Turns a door latch by hand and houses its lock. Datum: neck's end, 6.2 mm outside the door; z outwards.

- Housing: Ø15 bore, z −1.4 to −23.2, sealed by a 12 × 1.5 O-ring; Ø22.4 recess above, holding a wave washer (21.6 × 17.8) 1.4 high, never below 1.2.
- Lock plug: face z 30.7, cap Ø16.2, shoulder z 27.5, body Ø12.8 to z 6.2, sealed tail Ø8.85 to z −7.1, pin to −9.5. Its lug (radius 7.8, to z 26.2) turns 180°.
- Wafers: 5 wide, to radius 8, both sides, z 14–25. Retainer: 1.2 thick, z 8.2, circles at radius 8.
- Bolt: 6 × 6, slides along Y, z −7.5 to −13.5.
- Cam: 8.2 square hole, 4 thick, from z −23.2; M5 screw; lug passes at radius 6.9.
- Bar: z 18.8–38.8, within a Ø90 circle.
- Loads: 10 N·m; 200 N, 45 off axis.
- Rain must drain towards +Y.
- 100,000 yearly.

Bar, neck and stem are one zinc die casting, so no joint carries the 10 N·m. Stem and bores are turned, the end is tapped M5, and the whole is polished and chromed.

The bar is 78 mm long, with its underside at z 21.5. Pockets from below leave 1.3 mm walls and save about 35 g; the tips stay solid where fingers press.

The stem is Ø14.85. A Ø17.4 step, 1.2 high, lands on the housing before the wave washer is pressed below 1.2 mm. When the cam's lug stops the handle, the 10 N·m runs through the whole stem. The weakest section in torsion is then the 8 mm square with the M5 hole in it, which sees about 105 MPa, half of zinc's shear strength of some 214 MPa. The waist, Ø10.5 outside and Ø5 inside, sees 46 MPa, and the O-ring groove, Ø12.6 outside and Ø9 inside, 34 MPa.

Two lengthwise grooves in the Ø13 bore take the wafers, and a ring groove 1.8 wide takes the retainer. A ramp at the grooves' end presses the retainer in during assembly, and a Ø2 hole lets a pin release it. A Ø3 drain leaves the neck just above the bore's floor.

The 8 mm square is 3.7 long, shorter than the cam is thick, so the screw clamps the cam.

The model, in CadQuery:

```python
"""Handle."""

import math
import cadquery as cq

DRAFT, CORE_DRAFT = 1, 0.6  # on short or machined cast walls; on those that guide as cast
PLAY = 0.2  # between cast faces that slide, both sides together
STOCK = 0.3  # a side, on cast faces that are turned
FLANGE_H = 6.5
BARREL_L = 17
HOUSING_BORE = 15
SEAT_DEPTH = 1.7
BAR_L, BAR_W, BAR_END_W, BAR_H, BAR_END_H = 78, 23, 13, 10, 5
BAR_DRAFT, BAR_END_DRAFT, BAR_EDGE = 2, 10, 0.5
BAR_WALL, POCKET_AT, POCKET_L = 1.3, 7, 23.5  # cored from below, but for the tips, where the fingers press
NECK_D, NECK_L, NECK_SINK = 22, 21.5, 0.3
END_FLOAT = 0.2  # the stem sinks so far under the latch's load, and the wave washer takes no more
THRUST_D, THRUST_H = 17.4, SEAT_DEPTH - NECK_SINK - END_FLOAT  # this step then bears on the housing's seat
MOUTH_D, PLUG_SINK = 17, 0.8  # round the cap; the plug's face below the crown
PLUG_BORE, PLUG_BORE_L, TAIL_BORE = 13, 28.5, 9
DRAIN_D, DRAIN_AT = 3, 1.2  # in the neck's side, just over the bore's floor; it points down when the cam points up
POKE_D = 2  # drains the ring groove; with the key half turned, a pin through it frees the plug
FIT = 0.15  # between turned faces that run, with room for the plating
STEM_D, STEM_L = HOUSING_BORE - FIT, FLANGE_H - NECK_SINK + BARREL_L
WAIST_D, WAIST_AT, WAIST_L = 10.5, 15, 2.5  # holds grease for the stem's rear land
HEEL_D = 13  # the cam is clamped on it, and the cam's lug passes it
SQUARE, SQUARE_L = 8, 3.7  # standard 8 mm cam drive, shorter than the cam is thick
ORING_AT, ORING_GAP, ORING_GROOVE = 4, 1.2, 2  # the gap from root to bore squeezes the cord by a fifth
TAP_DEPTH, DRILL_DEPTH = 10, 11.5
CROWN = NECK_L + BAR_H
FACE = CROWN - PLUG_SINK
BOLT_W = 6
BOLT_H = 6
BOLT_AT = 7.5  # its top below the neck
PIN_L = 2.4
COLLAR_AT = 3.2
TAIL_END = FACE + BOLT_AT - 2 * PLAY
LUG_W, LUG_H, LUG_R = 3, 1.3, 7.8  # ends the key's turn
WAFER_R = 6.3
WAFER_W = 5
WAFER_OUT = 1.7  # how far its spring pushes a wafer off the middle
RETAINER_AT = 22.5
RING_GROOVE = 1.8
GROOVE_R, GROOVE_END = WAFER_R + WAFER_OUT, 17
GROOVE_RAMP = 2  # presses the retainer in on its way down
STOP_H = 2.4
HEEL_L = STOP_H + 2 * PLAY  # room for the lug, beside the stem's heel and in the barrel's end
SCREW_D = 5
SCREW_PITCH = 0.8


def tan(degrees):
    return math.tan(math.radians(degrees))


def turned(*outline):
    """Revolves an outline of (radius, z) about the z axis."""
    return cq.Workplane("XZ").polyline(outline).close().revolve(360, (0, 0, 0), (0, 1, 0))


def flared(plane, z, width, height, length):
    """A prism from a rectangle centred at z on the z axis, widening with the cores' draft."""
    spread = 2 * length * tan(CORE_DRAFT)
    return (
        cq.Workplane(plane, origin=(0, 0, z))
        .rect(width, height)
        .workplane(offset=length)
        .rect(width + spread, height + spread)
        .loft()
    )


def arched_bar(wall=0):
    """The bar on its flat underside or, with a wall, the room inside it."""
    bar = cq.Workplane("XY", origin=(0, 0, NECK_L))
    for z in (0, BAR_H + 1):
        side, end = wall + z * tan(BAR_DRAFT), wall + z * tan(BAR_END_DRAFT)
        x, middle = BAR_L / 2 - end, BAR_W / 2 - side
        y = middle - (BAR_W - BAR_END_W) / 2 * (2 * x / BAR_L) ** 2
        bar = (
            bar.workplane(offset=z)
            .moveTo(-x, -y)
            .threePointArc((0, -middle), (x, -y))
            .lineTo(x, y)
            .threePointArc((0, middle), (-x, y))
            .close()
        )
    x, z = BAR_L / 2, NECK_L + BAR_END_H - wall
    arch = (
        cq.Workplane("XZ")
        .moveTo(-x, z)
        .threePointArc((0, CROWN - wall), (x, z))
        .lineTo(x, 0)
        .lineTo(-x, 0)
        .close()
        .extrude(BAR_W, both=True)
    )
    return (
        bar.loft()
        .intersect(arch)
        .edges()
        .filter(lambda edge: edge.Center().z > NECK_L + 0.1)
        .fillet(BAR_EDGE)
    )


def tail_core():
    """The cast hole for the plug's tail, as deep as its pin swings."""
    r, length = TAIL_BORE / 2 - STOCK, CROWN + BOLT_AT + PIN_L
    return turned((0, CROWN - length), (r, CROWN - length), (r + length * tan(CORE_DRAFT), CROWN), (0, CROWN))


def drain_pins():
    """They form the drain and the poke hole, and shut off in the bore's core."""
    pins = [
        cq.Solid.makeCone(
            d / 2, d / 2 + NECK_D / 2 * tan(DRAFT), NECK_D / 2,
            pnt=cq.Vector(0, TAIL_BORE / 2, z), dir=cq.Vector(0, 1, 0),
        )
        for d, z in ((DRAIN_D, FACE - PLUG_BORE_L + DRAIN_AT), (POKE_D, FACE - RETAINER_AT))
    ]
    return cq.Workplane("XY").newObject(pins)


def handle_casting():
    bore_r, tail_r, stem_r, lean = PLUG_BORE / 2 - STOCK, TAIL_BORE / 2, STEM_D / 2 + STOCK, tan(DRAFT)
    seat, floor, end, heel = FACE - COLLAR_AT, FACE - PLUG_BORE_L, FACE - GROOVE_END, HEEL_L - STEM_L
    land = -WAIST_AT - WAIST_L

    pockets = (
        arched_bar(BAR_WALL)
        .cut(turned((0, NECK_L), (NECK_D / 2, NECK_L), (NECK_D / 2 + BAR_H * tan(BAR_DRAFT), CROWN), (0, CROWN)))
        .intersect(
            cq.Workplane("XY", origin=(0, 0, NECK_L))
            .rarray(2 * POCKET_AT + POCKET_L, 1, 2, 1)
            .rect(POCKET_L, 2 * BAR_W)
            .extrude(BAR_H, taper=BAR_DRAFT)
        )
    )

    # two, opposite, for the wafers' ends
    grooves = turned(
        (0, end - GROOVE_RAMP), (bore_r, end - GROOVE_RAMP), (GROOVE_R, end),
        (GROOVE_R + (seat - end) * tan(CORE_DRAFT), seat), (0, seat),
    ).intersect(flared("XY", end - GROOVE_RAMP, MOUTH_D, WAFER_W + PLAY, CROWN))

    stem = turned(
        (0, NECK_L), (NECK_D / 2, NECK_L), (NECK_D / 2 - NECK_L * tan(CORE_DRAFT), 0),
        (THRUST_D / 2, 0), (THRUST_D / 2 - THRUST_H * lean, -THRUST_H), (stem_r - (heel + THRUST_H) * lean, -THRUST_H),
        (stem_r - (heel + WAIST_AT) * lean, -WAIST_AT), (WAIST_D / 2, -WAIST_AT - 0.3), (WAIST_D / 2, land + 0.3),
        (stem_r + (land - heel) * lean, land), (stem_r, heel), (HEEL_D / 2 + HEEL_L * lean, heel),
        (HEEL_D / 2, -STEM_L), (0, -STEM_L),
    )
    square = (
        cq.Workplane("YX", origin=(0, 0, -STEM_L))
        .placeSketch(cq.Sketch().rect(SQUARE, SQUARE).vertices().fillet(0.8))
        .extrude(SQUARE_L, taper=CORE_DRAFT)
    )

    # with a lead-in for the plug's O-ring
    bore = turned(
        (0, CROWN), (MOUTH_D / 2, CROWN), (MOUTH_D / 2 - (CROWN - seat) * lean, seat), (bore_r, seat),
        (bore_r - (seat - floor) * lean, floor), (tail_r + 0.6, floor), (tail_r - STOCK, floor - 1.8), (0, floor - 1.8),
    )

    # the plug's lug runs half a turn in this recess
    recess_r, bottom = LUG_R + 2 * PLAY, seat - LUG_H - PLAY
    inset = (seat - bottom) * tan(CORE_DRAFT)
    recess = turned((0, seat), (recess_r, seat), (recess_r - inset, bottom), (0, bottom)).intersect(
        cq.Workplane("XZ")
        .polyline([(-LUG_W / 2, seat), (MOUTH_D, seat), (MOUTH_D, bottom), (-LUG_W / 2 + inset, bottom)])
        .close()
        .extrude(MOUTH_D, both=True)
    )

    # window for the bolt
    window = flared("XZ", -BOLT_AT - BOLT_H / 2, BOLT_W + PLAY, BOLT_H + PLAY, STEM_D)

    # cored lead for the drill
    lead = cq.Solid.makeCone(1.8, 1.6, TAP_DEPTH, pnt=cq.Vector(0, 0, -STEM_L - SQUARE_L))

    return (
        arched_bar()
        .cut(pockets)
        .union(stem)
        .union(square)
        .cut(bore)
        .cut(grooves)
        .cut(tail_core())
        .cut(drain_pins())
        .cut(recess)
        .cut(window)
        .cut(window.mirror("XZ"))
        .cut(lead)
    )


r, core_r, end = STEM_D / 2, (SCREW_D - SCREW_PITCH) / 2, -STEM_L - SQUARE_L
root, top, low = HOUSING_BORE / 2 - ORING_GAP, ORING_GROOVE / 2 - ORING_AT, -ORING_GROOVE / 2 - ORING_AT
handle = (
    handle_casting()
    .cut(turned((r, -THRUST_H), (r, top), (root, top), (root, low), (r, low), (r, -STEM_L), (NECK_D, -STEM_L), (NECK_D, -THRUST_H)))
    .cut(turned((0, end), (SCREW_D / 2, end), (SCREW_D / 2, end + TAP_DEPTH), (core_r, end + TAP_DEPTH), (core_r, end + DRILL_DEPTH),
                (0, end + DRILL_DEPTH + core_r * tan(20))))
    .cut(cq.Workplane("XY", origin=(0, 0, FACE)).circle(PLUG_BORE / 2).extrude(-PLUG_BORE_L))
    .cut(cq.Workplane("XY", origin=(0, 0, FACE)).circle(TAIL_BORE / 2).extrude(-(TAIL_END + PIN_L / 2)))
    # the retainer runs round in this groove
    .cut(cq.Workplane("XY", origin=(0, 0, FACE - RETAINER_AT)).circle(GROOVE_R).extrude(RING_GROOVE / 2, both=True))
)

result = handle
```
